A copper comb that links four fuse holders at 500 V DC needs insulating where it stands outside them, so that a 12 mm test finger cannot touch it; 20,000 a year are wanted, for a closed box that reaches 80 °C. In mm from the middle of the row of teeth and the lower edge of its back (u right, v up), the 1.5 thick back spans u −29.2 to 31 and v 0 to 13, and steps 2 to the rear between u 16.2 and 19.2. Teeth 5 wide, the last (rightmost) one 8.6 wide down to v −3.8, point down at u ±8.9 and ±26.7 into the holders, whose ends lie at v −1.5; on the front of the last tooth lies a cable lug: its insulated neck is 7.6 wide and reaches v 3.2, and above that its 8 mm barrel runs upward, 1.3 in front of the copper.

Only the teeth need bare copper, so the cover encloses the back and is injection-moulded straight onto the comb, which the tool holds by its teeth. Plastic fills the spaces between the teeth just under the back and locks the cover on. Flame-retardant PA6 insulates the copper and stands the 80 °C.

The wall is 1.2 mm. The lug's barrel runs 1.3 mm in front of the copper, so a thicker wall than that would push the lug off its tooth. The cover follows the comb's 2 mm step, which keeps the wall even on both faces.

Its lower edge is at v −1.2, 0.3 mm from the holders, so no finger reaches the teeth between them.

At the last tooth the front wall is cut away 8 mm wide up to v 3.5, so that the lug can lie flat on the copper. The lug's insulated neck fills this relief and leaves gaps of only 0.2 to 0.3 mm.

CAD program (OpenSCAD, mm):

```openscad
// Comb cover. x is the brief's u, and y is its v + 39.5: the lower edge of the comb's back lies at y = 39.5.
// z, also called w, points to the front from the middle of the copper's thickness left of the step.

$fn = 96;
eps = 0.01;

MODULE = 17.8;
TERMINAL_V = 30.5;
COMB_T = 1.5;
TOOTH = [5, 13];
COMB_TIP = 26.5;
COMB_BACK = 13;
COMB_SKIN = 1.2;
COMB_CORNER = 0.8;
COMB_ROOT = COMB_TIP + TOOTH[1];
TEETH = [for (i = [0:3]) MODULE * (i - 1.5)];
FEED_NECK = [8.6, TERMINAL_V + 5.2];  // width and start: the last tooth carries 45 A, at 3.5 A/mm2
BLADE = [6, 2];
LUG_D = 8;

left = TEETH[0] - TOOTH[0] / 2;
right = TEETH[3] + FEED_NECK[0] / 2;
set_back = -BLADE[1];
COVER_LINE = [
    [left - COMB_SKIN, 0],
    [TEETH[3] - 10.5, 0],
    [TEETH[3] - 7.5, set_back],
    [right + COMB_SKIN, set_back]
];  // [u, w]

function heading(a, b) = atan2(b.y - a.y, b.x - a.x);
function normal(h) = [-sin(h), cos(h)];

// Points at distance d to the left of a line whose bends have radius r.
function beside(points, r, d) =
    let (n = len(points) - 1)
    concat(
        [points[0] + d * normal(heading(points[0], points[1]))],
        [for (i = [1:n - 1])
            let (
                h0 = heading(points[i - 1], points[i]),
                turn = heading(points[i], points[i + 1]) - h0,
                side = sign(turn),
                start = points[i] - r * tan(abs(turn) / 2) * [cos(h0), sin(h0)],
                centre = start + side * r * normal(h0),
                steps = ceil($fn * abs(turn) / 360)
            )
            for (k = [0:steps]) centre + (d - side * r) * normal(h0 + turn * k / steps)],
        [points[n] + d * normal(heading(points[n - 1], points[n]))]
    );

// Section of a bent strip, from its middle line and its inner bend radius.
module strip(points, t, radius) {
    r = radius + t / 2;
    upper = beside(points, r, t / 2);
    lower = beside(points, r, -t / 2);
    polygon(concat(upper, [for (i = [len(lower) - 1:-1:0]) lower[i]]));
}

// A rectangle between two x and two y.
module span(x0, x1, y0, y1) {
    translate([x0, y0]) square([x1 - x0, y1 - y0]);
}

// Extrudes an XZ section from y0 to y1.
module pull_y(y0, y1) {
    translate([0, y1, 0]) rotate([90, 0, 0]) linear_extrude(y1 - y0) children();
}

// The comb, seen from the front.
module comb_outline() {
    back = COMB_ROOT + COMB_BACK;
    offset(r = -COMB_CORNER) offset(delta = COMB_CORNER)
        offset(r = COMB_CORNER) offset(delta = -COMB_CORNER)
            union() {
                span(left, right, COMB_ROOT, back);
                for (u = TEETH)
                    span(u - TOOTH[0] / 2, u + TOOTH[0] / 2, COMB_TIP, back);
                span(TEETH[3] - FEED_NECK[0] / 2, right, FEED_NECK[1], back);
            }
}

// Drawn about its middle plane; the last tooth is set back by the thickness of the lug's blade.
module comb() {
    intersection() {
        translate([0, 0, -5]) linear_extrude(10) comb_outline();
        pull_y(0, COMB_ROOT + COMB_BACK + eps) strip(COVER_LINE, COMB_T, COMB_T);
    }
}

difference() {
    pull_y(COMB_ROOT - COMB_SKIN, COMB_ROOT + COMB_BACK + COMB_SKIN)
        strip(COVER_LINE, COMB_T + 2 * COMB_SKIN, COMB_T - COMB_SKIN);
    // the lug's neck fills this relief
    translate([0, 0, set_back]) linear_extrude(5 - set_back)
        span(TEETH[3] - LUG_D / 2, TEETH[3] + LUG_D / 2, 0, COMB_ROOT + 3.5);
    comb();
}
```
